- Sits on top of a robot vacuum's gearbox. It drives one side brush by a belt, and by a gear mesh the wheel that drives the other brush.
- Datum: top face of the gearbox, on the shaft's axis.
- Shaft: 2 mm steel, knurled, ending at 6.2; 409 rpm.
- Mating gear: 26 teeth, module 0.5, 20 degrees, 13.0 mm away, face from 0.4 to 2.9. It must turn at the same speed.
- Belt: round, 1.5 mm, elastic, at height 5.4. It runs to a pulley 22 mm across on the belt's centreline, 68 mm away, which must turn at 186 rpm.
- The deck above leaves room to 7.8.
- Each brush needs 3 mN m. A jammed brush must be allowed to slip.
- Make 200,000 a year.

Equal speed at 13 mm centres gives 26 teeth, and 409 to 186 rpm gives a pulley of 22 / 2.2 = 10 mm on the belt's line. Both are one acetal moulding, so no joint has to pass torque between them. The load is small: 3 / 2.2 = 1.4 mN m for each brush, or 0.2 N on the teeth.

The groove has a round bottom that fits the belt without wedging it, so the belt can slip when a brush jams. Its lips stand 0.9 mm beyond the belt's centreline. Two sliding jaws in the mould form it.

A solid body would sink as it cools. Ring-shaped pockets from above and below leave a 1.4 mm web and about 1 mm behind the groove.

The bore is blind, 1.95 mm across and 5.8 deep. Pressed on until the shaft meets its floor, the gear stands 0.4 mm clear of the gearbox, in line with its mate. The top ends at 7.2.

The part in build123d (millimetres):

```python
"""Brush gear. Its underside is z = 0, which lies 0.4 above the top face of the gearbox.

BRUSH_GEAR_Z, BELT_Z and PULLEY_TOP are heights above the ground under the robot; the top face of the gearbox is at 36.6 there.
"""

import math
from functools import cache
from build123d import *

LEAD = 0.3  # lead-in chamfer
PRESS = 0.05
BLIND = 1  # floor of a blind bore, which stops the shaft that is pressed in
MODULE, PRESSURE_ANGLE, THINNING = 0.5, 20, 0.05
BRUSH_GEAR_T = 26
SHAFT_D = 2
BRUSH_GEAR_FACE = 2.5
BRUSH_GEAR_Z, BELT_Z, BELT_D, PULLEY_TOP = 37, 42, 1.5, 43.8
SMALL_PULLEY_D = 10
CUT = Mode.SUBTRACT
CENTRE = [(0, 0)]


def polar(r, degrees, about=(0, 0)):
    return (about[0] + r * math.cos(math.radians(degrees)), about[1] + r * math.sin(math.radians(degrees)))


def centres(*teeth):
    return MODULE * sum(teeth) / 2


def outline(points, plane=Plane.XY):
    """A closed outline; a third number rounds that corner."""
    with BuildSketch(plane) as sketch:
        with BuildLine():
            Polyline([p[:2] for p in points], close=True)
        make_face()
        for x, y, radius in (p for p in points if len(p) == 3):
            fillet(sketch.vertices().sort_by_distance((x, y, 0))[0], radius)
    return sketch.sketch


def spun(profile, places=CENTRE, mode=Mode.ADD):
    """An (r, z) profile revolved about an upright axis at each place."""
    for x, y in places:
        body = revolve(Pos(x, y) * outline(profile, Plane.XZ), Axis((x, y, 0), (0, 0, 1)), mode=mode)
    return body


def bore(places, d, z0, z1, through=False, lead=LEAD):
    """Straight holes with a lead-in at z0, and at z1 too if they go through."""
    r, step = d / 2, math.copysign(lead, z1 - z0)
    far = [(r, z1 - step), (r + lead, z1)] if through else [(r, z1)]
    spun([(0, z0), (r + lead, z0), (r, z0 + step), *far, (0, z1)], places, CUT)


def half_tooth(teeth, shift, r, thinning=THINNING):
    """Half the angle, in radians, that an involute tooth spans at radius r."""
    alpha, pitch_r = math.radians(PRESSURE_ANGLE), centres(teeth)
    here = math.acos(min(1, pitch_r * math.cos(alpha) / r))
    thickness = MODULE * (math.pi / 2 + 2 * shift * math.tan(alpha)) - thinning
    return thickness / (2 * pitch_r) + math.tan(alpha) - alpha - math.tan(here) + here


def flank(teeth, shift=0, thinning=THINNING):
    """(radius, half angle) of a tooth at its root, the foot of the involute, half way up and its tip."""
    root, tip = (centres(teeth) + MODULE * (shift + depth) for depth in (-1.25, 1))
    foot = max(root + 0.1, centres(teeth) * math.cos(math.radians(PRESSURE_ANGLE)))
    return [(r, half_tooth(teeth, shift, r, thinning)) for r in (root, foot, (foot + tip) / 2, tip)]


def toothed(teeth, side):
    """A gear's outline from one flank; the first tooth lies on +x."""
    up, down = ([polar(r, way * math.degrees(half)) for r, half in side] for way in (-1, 1))
    with BuildLine() as tooth:
        Line(up[:2])
        ThreePointArc(up[1:])
        Line(up[3], down[3])
        ThreePointArc(down[:0:-1])
        Polyline(down[1], down[0], polar(side[0][0], 360 / teeth - math.degrees(side[0][1])))
    with BuildSketch() as sketch:
        make_face([place * edge for place in PolarLocations(0, teeth) for edge in tooth.edges()])
    return sketch.sketch


def spur(teeth, shift=0):
    return toothed(teeth, flank(teeth, shift))


def belt_groove(pitch_d, z, flange):
    """A round-bottomed groove, from its lower lip to its upper one."""
    r = pitch_d / 2
    return [(r + flange, z - 1.1), (r - BELT_D / 2, z - 0.75, 0.74), (r - BELT_D / 2, z + 0.75, 0.74), (r + flange, z + 1.1)]


def pulley_gear():
    """A brush gear with its small pulley, before its bore."""
    top, flange = PULLEY_TOP - BRUSH_GEAR_Z, 0.9
    rim = SMALL_PULLEY_D / 2 + flange
    with BuildPart() as gear:
        extrude(spur(BRUSH_GEAR_T), BRUSH_GEAR_FACE)
        spun([(0, BRUSH_GEAR_FACE), (rim - 0.1, BRUSH_GEAR_FACE), *belt_groove(SMALL_PULLEY_D, BELT_Z - BRUSH_GEAR_Z, flange), (rim, top), (0, top)])
        spun([(2.1, top), (3.3, top), (3.2, 3.2), (2.2, 3.2)], mode=CUT)
        spun([(2.2, 0), (4.6, 0), (4.4, 1.8), (2.3, 1.8)], mode=CUT)
    return gear.part


@cache
def make_brush_gear():
    with BuildPart() as gear:
        add(pulley_gear())
        bore(CENTRE, SHAFT_D - PRESS, 0, PULLEY_TOP - BLIND - BRUSH_GEAR_Z, lead=0.2)
    return gear.part


result = make_brush_gear()
```
